- Pulls a round gauge against a dash from behind, tightened by hand.
- Datum: centre of the case's back face; x across, y up, z toward the driver.
- Case: 52 mm across, through a 52.4 mm hole. The front of the dash is at z = 29.6 mm; panels are 0.8 to 9 mm thick.
- Two M5 studs at x = ±18.5 mm, y = 0, reaching back to z = -17 mm. Each takes a 0.6 mm washer and a 5 mm thumb nut, about 250 N finger tight.
- Keep clear of a 12 mm lamp holder at (0, 13) and a 15 mm hexagon nut at (0, -16), in any position.
- It mustn't touch the case's back on the thinnest panel.
- Damp behind the dash; 20,000 a year.

A bridge across the studs with a leg at each side pushes on the dash just outside the hole. The legs are 52.6 mm apart inside, which clears the case by 0.3 mm each side. At 30 mm long they hold the bridge 1.2 mm off the case on a 0.8 mm panel. On 9 mm the nuts end at z = -17 mm, flush with the studs' ends.

Lamp and inlet limit the bridge to 13 mm wide. Each 250 N acts 8.8 mm from the middle of its leg: 2,200 N·mm on 13 x 2 mm is 254 MPa, or 283 if only the leg's outer edge bears. Mild steel would bend, so it is S355. Round the 5.5 mm holes the bridge widens to 18.5 mm, which leaves the same 13 mm of metal.

It is laid along the strip and bent across the grain at 3 mm radius, 1.5 thicknesses, so it doesn't crack. The holes are pierced after bending to keep their pitch, then it is zinc plated.

The model, in FreeCAD:

```python
"""U-clamp.

The origin is the centre of the bridge's front face, not the case's back; the axes run as in the brief.
On a 0.8 mm panel that face stands at the brief's z = -1.2 mm.
"""

import math

import FreeCAD as App
import Part
from FreeCAD import Vector

STUD_PITCH = 37
CLAMP_T, CLAMP_W, CLAMP_SPAN, CLAMP_LEG, CLAMP_HOLE, CLAMP_BEND = 2, 13, 52.6, 30, 5.5, 3
CLAMP_EYE = 18.5
CLAMP_TIP = 7
STUDS = [(side * STUD_PITCH / 2, 0) for side in (1, -1)]


def clamp_eye():
    """The bridge widens round a stud's hole, and keeps its section there."""
    side = [(-4.5, CLAMP_W / 2), (-2, CLAMP_EYE / 2), (2, CLAMP_EYE / 2), (4.5, CLAMP_W / 2)]
    corners = side + [(x, -y) for x, y in side[::-1]]
    outline = Part.makePolygon([Vector(x, y, 0) for x, y in corners + corners[:1]])
    eye = Part.Face(outline).extrude(Vector(0, 0, CLAMP_T))
    # the upright edges at the eye's two ends
    edges = [
        e for e in eye.Edges
        if abs(e.CenterOfMass.z - CLAMP_T / 2) < 0.01 and abs(e.CenterOfMass.y) > CLAMP_EYE / 2 - 0.01
    ]
    return eye.makeFillet(CLAMP_T, edges)


def clamp_leg():
    length = CLAMP_LEG - CLAMP_BEND
    corners = [(CLAMP_W / 2, 0), (CLAMP_TIP / 2, length), (-CLAMP_TIP / 2, length), (-CLAMP_W / 2, 0)]
    outline = Part.makePolygon([Vector(0, y, z) for y, z in corners + corners[:1]])
    leg = Part.Face(outline).extrude(Vector(CLAMP_T, 0, 0))
    # the two edges through the thickness at the tip
    edges = [
        e for e in leg.Edges
        if e.CenterOfMass.z > length - 0.01 and abs(e.CenterOfMass.y) > CLAMP_TIP / 2 - 0.01
    ]
    return leg.makeFillet(CLAMP_T / 2, edges)


t, r, half = CLAMP_T, CLAMP_BEND, CLAMP_SPAN / 2


def point(x, z):
    return Vector(x, -CLAMP_W / 2, z)


def bend(side, radius):
    """A quarter circle from the leg down to the bridge."""
    x, d = half - r, radius * math.sqrt(0.5)
    return Part.Arc(
        point(side * (x + radius), r), point(side * (x + d), r - d), point(side * x, r - radius)
    ).toShape()


profile = Part.Wire([
    bend(-1, r + t),
    Part.LineSegment(point(r - half, -t), point(half - r, -t)).toShape(),
    bend(1, r + t),
    Part.LineSegment(point(half + t, r), point(half, r)).toShape(),
    bend(1, r),
    Part.LineSegment(point(half - r, 0), point(r - half, 0)).toShape(),
    bend(-1, r),
    Part.LineSegment(point(-half, r), point(-half - t, r)).toShape(),
])
clamp = Part.Face(profile).extrude(Vector(0, CLAMP_W, 0))

legs = [clamp_leg().translated(Vector(x, 0, r)) for x in (half, -half - t)]
eyes = [clamp_eye().translated(Vector(x, y, -t)) for x, y in STUDS]
clamp = clamp.multiFuse(legs + eyes)

holes = [Part.makeCylinder(CLAMP_HOLE / 2, 3 * t, Vector(x, y, -2 * t)) for x, y in STUDS]
result = clamp.cut(holes).removeSplitter()
Part.show(result)
```
